The suction hose of a robot's gripper, 60 mm thick, comes over the top of the blower and must be held upright before it hangs in a free loop. Its plastic clamp is 82 wide and fixed by one M8 screw from behind. The support for this clamp bolts to a steel flange with two M8 threads, 55 apart, one above the other; the clamp's screw belongs 115 above the upper thread, in line with both. The hose tugs with up to 100 N as the arm moves. Make 600 a year.

All three screws lie in one line and one plane, so a flat strip is enough and no bend is needed. It is laser-cut from 6 mm S235 with three 9 mm holes.

At 96 mm the strip is wider than the 82 mm clamp, which therefore has metal behind its full width. A 100 N tug at the clamp bends the strip at the upper flange screw with 11.5 N m. Less the hole, the section there has 520 mm³, so the stress is about 22 MPa.

The strip is 370 long and continues 180 above the clamp's screw, behind the hose. Its corners are rounded to 8 mm and its edges broken by 0.25 mm.

CAD program (build123d, mm):

```python
"""Hose mast. Y is up, and z = 0 lies on the flange, whose two threads are at x = 42, y = 1150 and 1205."""

import math
from collections import defaultdict
from typing import NamedTuple
from build123d import *

BROKEN = 0.25
CLEARANCE = {3: 3.4, 4: 4.5, 5: 5.5, 6: 6.6, 8: 9, 10: 11, 12: 13.5, 16: 17.5, 20: 22}
PZ = (0, 0, 1)


def corners(x, y, r=None, at=(0, 0)):
    """The four points (+-x, +-y) about at, anticlockwise; with r, as circles of an outline."""
    return [(at[0] + i * x, at[1] + j * y, *([r] if r else [])) for i, j in ((1, -1), (1, 1), (-1, 1), (-1, -1))]


def belt(circles, grow=0.0, z=0.0):
    """Lines and arcs laid anticlockwise round circles (x, y, r); a negative r is a hollow corner."""
    circles = [(Vector(x, y, z), r + grow) for x, y, r in circles]
    if len(circles) == 1:
        return Wire([Edge.make_circle(circles[0][1], Plane(circles[0][0]))])
    pairs = list(zip(circles, circles[1:] + circles[:1]))
    ways = [math.atan2((b - a).Y, (b - a).X) + math.asin((ra - rb) / (b - a).length) for (a, ra), (b, rb) in pairs]
    touch = lambda centre, r, way: centre + Vector(math.sin(way), -math.cos(way)) * r
    edges = []
    for k, ((a, ra), (b, rb)) in enumerate(pairs):
        turn = (ways[k] - ways[k - 1]) % math.tau - (math.tau if ra < 0 else 0)
        edges.append(Edge.make_three_point_arc(*(touch(a, ra, ways[k - 1] + turn * f) for f in (0, 0.5, 1))))
        edges.append(Edge.make_line(touch(a, ra, ways[k]), touch(b, rb, ways[k])))
    return Wire(edges)


def machine(*features):
    """Cuts seats, pads and holes from the part that is being built."""
    for group in features:
        add([feature.cutter() for feature in group], mode=Mode.SUBTRACT)


def square_edges(part):
    """The edges at which two faces meet steeply."""
    normals = defaultdict(list)
    for face in part.faces():
        for edge in face.edges():
            normals[edge].append(face.normal_at(edge @ 0.5))
    return [edge for edge, pair in normals.items() if pair[0].get_angle(pair[-1]) > 45]


MAST_X = 42
MAST_BOLTS = (1150, 1205)


class Blank(NamedTuple):
    """A flat piece: its outline and cut-outs, each as circles with a belt round them."""
    thick: float
    outline: list
    cuts: list


def round_cuts(points, d):
    return [[(x, y, d / 2)] for x, y in points]


def cut_out(blank, *holes, broken=0):
    with BuildPart() as piece:
        extrude(Face(belt(blank.outline), [belt(cut) for cut in blank.cuts]), blank.thick, PZ)
        if broken:
            chamfer(square_edges(piece.part), broken)
        machine(*holes)
    return piece.part


MAST_CLAMP_Z = 1320
HOSE_MAST = Blank(6, corners(40, 177, 8, (MAST_X, 1315)), round_cuts([(MAST_X, z) for z in (*MAST_BOLTS, MAST_CLAMP_Z)], CLEARANCE[8]))

result = cut_out(HOSE_MAST, broken=BROKEN)
```
